This body holds two rubber blades behind a floor robot and forms the roof of the suction channel between them. Lengths are from the suction mouth's axis, on the centre line; heights are from the floor, in mm.

- The blades are 3 thick and reach from the floor to 45. Water on a path 394 wide must run to the mouth.
- The front blade ends 235 each side, 54 ahead. The rear blade must turn forward and close against those ends; it bends to a 30 radius at least.
- A spout, 30 across and 12 long, is pressed in from above. Its bore is 25.
- Carrying plates lie on top at 45. M8 studs stand 4 ahead, 70 each side; M5 screws 9 ahead, 108 each side.
- Room: 65 ahead, 25 behind.
- Up to 100 mbar of vacuum; dirty water, neutral detergent.
- 200 a year.

The blades take their shape from this bar, so its two long faces have to be true curves. It is milled from aluminium plate; neutral detergent lets it stay bare.

Seen from above it is a crescent with its ends forward, so water is led to the middle as the robot advances. The front face has a radius of 830 mm and the rear one 490 mm. They stand 40 mm apart at the mouth, which leaves 5 mm of wall each side of the spout.

Near its ends the rear face turns forward on a 30 mm radius into a flat bevel, so the rear blade can lie round it and press on the front blade's end. The bar itself stops 2 mm short of that contact.

It is 25 mm thick, and its underside leaves a channel 20 mm high. The stud holes end about 3 mm above the underside, so no air leaks in through them. Six M4 threads along each face, 78 mm apart in front and 86 mm behind, hold the blades.

CAD program (build123d, mm):

```python
"""Squeegee bar. The two blades close on its curved faces and meet at its ends; the room under it is the suction channel.

x runs rearward, and the suction mouth's axis stands at x = 691, y = 0; z runs up from the floor."""

from math import radians, sin, sqrt
from build123d import *

LEFT, RIGHT = SIDES = (-1, 1)
PITCH = {3: 0.5, 4: 0.7, 5: 0.8, 6: 1, 8: 1.25, 10: 1.5}
LEAD = 0.5  # lead-in chamfers
BLADE_X, BLADE_R, BLADE_HALF, BLADE_STEP, BLADE_SCREWS = (671, 711), (830, 490), 235, (5.4, 10), 6  # front, rear
TIP_FROM, TIP_ANGLE, TIP_R = 25.5, 60, 30  # past its last screws the rear blade leaves its arc and turns forward, round the bar's bevelled ends
TIP_SQUEEZE = 0.5
BAR_SHORT = 2
BAR_Z = (20, 45)
BLADE_SCREW_Z = 33
MOUTH_X, MOUTH_D, STUD_AT, CARRIER_SCREW_AT = 691, 30, (687, 70), (682, 108)
TANK_WALLS = {LEFT: 4, RIGHT: 6}
BIG_HOSE = (32, 38)
SMALL_HOSE = (10, 16)
FEED_HOSE = (8, 12)
SPIGOT_L = 28
SPIGOT_FLANGE = 5


def seat(point, way, x=None):
    """A place whose z points along way."""
    return Location(Plane(origin=point, x_dir=x, z_dir=way))


BLADE_SEATS = [[Pos(x - r, 0, BLADE_SCREW_Z) * Rot(0, 0, step * (k - (BLADE_SCREWS - 1) / 2)) * seat((r, 0, 0), (way, 0, 0)) for k in range(BLADE_SCREWS)]
               for x, r, step, way in zip(BLADE_X, BLADE_R, BLADE_STEP, SIDES)]


def along_z(sketch, zs, mode=Mode.ADD):
    """Extrudes a sketch in (x, y)."""
    extrude(Plane.XY.offset(zs[0]) * sketch, zs[1] - zs[0], dir=(0, 0, 1), mode=mode)


def boss(places, d, zs, mode=Mode.ADD):
    with Locations(*[p * Pos(0, 0, (zs[0] + zs[1]) / 2) for p in places]):
        Cylinder(d / 2, abs(zs[1] - zs[0]), mode=mode)


def tap_drill(m):
    return round(m - PITCH[m] + 0.01, 1)


def tapped(places, m, depth):
    """Blind threads, drilled three pitches deeper."""
    boss(places, m, (-depth, 1), Mode.SUBTRACT)
    boss(places, tap_drill(m), (-depth - 3 * PITCH[m], 0), Mode.SUBTRACT)


def spigot_profile(tail, flange, pilot, pilot_l):
    """A hose tail with a barb on a flange, whose back lies at z = 0: the tail's side, and the pilot's."""
    top, r = SPIGOT_FLANGE + SPIGOT_L, tail / 2
    return ([(r - 0.6, top), (r + 0.4, top - 4), (r + 0.4, top - 5), (r, top - 7), (r, SPIGOT_FLANGE), (flange / 2, SPIGOT_FLANGE), (flange / 2, 0)],
            [(pilot / 2 - LEAD, -pilot_l), (pilot / 2, LEAD - pilot_l), (pilot / 2, 0), (flange / 2, 0)])


SPIGOTS = {"Nozzle": (4, spigot_profile(FEED_HOSE[0], 16, 8, 8)), "Small spigot": (6, spigot_profile(SMALL_HOSE[0], 26, 14, TANK_WALLS[LEFT])),
           "Squeegee spout": (25, spigot_profile(BIG_HOSE[0] + 1, 36, MOUTH_D + 0.08, 12))}  # bore, profile


def front_point(y):
    """The point of the bar's front face at y."""
    return Vector(BLADE_X[0] - BLADE_R[0] + sqrt(BLADE_R[0] ** 2 - y * y), y)


def tip_point(side, out, lap):
    """The point that lies out away from the bar's bevel, and lap past the front blade's end."""
    return front_point(side * BLADE_HALF) + Vector(out - TIP_SQUEEZE, side * lap).rotate(Axis.Z, side * TIP_ANGLE)


def rear_line(out, lap):
    """The line out away from the bar's rear face: an arc, and at each end a short flat, a bend and a straight tip."""
    centre, r = Vector(BLADE_X[1] - BLADE_R[1], 0), BLADE_R[1] + out
    CenterArc(centre, r, -TIP_FROM, 2 * TIP_FROM)
    for s in SIDES:
        start, end = centre + Vector(r, 0).rotate(Axis.Z, s * TIP_FROM), tip_point(s, out, lap)
        run = (end - start).rotate(Axis.Z, -s * TIP_ANGLE).X / sin(radians(TIP_ANGLE - TIP_FROM))
        FilletPolyline(start, start + Vector(0, s * run).rotate(Axis.Z, s * TIP_FROM), end, radius=TIP_R + out)


def crescent():
    """The bar's plan."""
    ends = [tip_point(s, 0, -BAR_SHORT) for s in SIDES]
    with BuildSketch() as sketch:
        with BuildLine():
            rear_line(0, -BAR_SHORT)
            ThreePointArc(front_point(ends[0].Y), front_point(0), front_point(ends[1].Y))
            for end in ends:
                Line(front_point(end.Y), end)
        make_face()
    return sketch.sketch


STUDS = [Pos(STUD_AT[0], s * STUD_AT[1], BAR_Z[1]) for s in SIDES]
CARRIER_SCREWS = [Pos(CARRIER_SCREW_AT[0], s * CARRIER_SCREW_AT[1], BAR_Z[1]) for s in SIDES]
STUD_TAP, CARRIER_TAP, BLADE_TAP, MOUTH_DEPTH = 18, 11, 9, 12

with BuildPart() as part:
    along_z(crescent(), BAR_Z)
    with Locations((MOUTH_X, 0, BAR_Z[1])):
        CounterBoreHole(SPIGOTS["Squeegee spout"][0] / 2, MOUTH_D / 2, MOUTH_DEPTH)
    tapped(STUDS, 8, STUD_TAP)
    tapped(CARRIER_SCREWS, 5, CARRIER_TAP)
    tapped(BLADE_SEATS[0] + BLADE_SEATS[1], 4, BLADE_TAP)

result = part.part
```
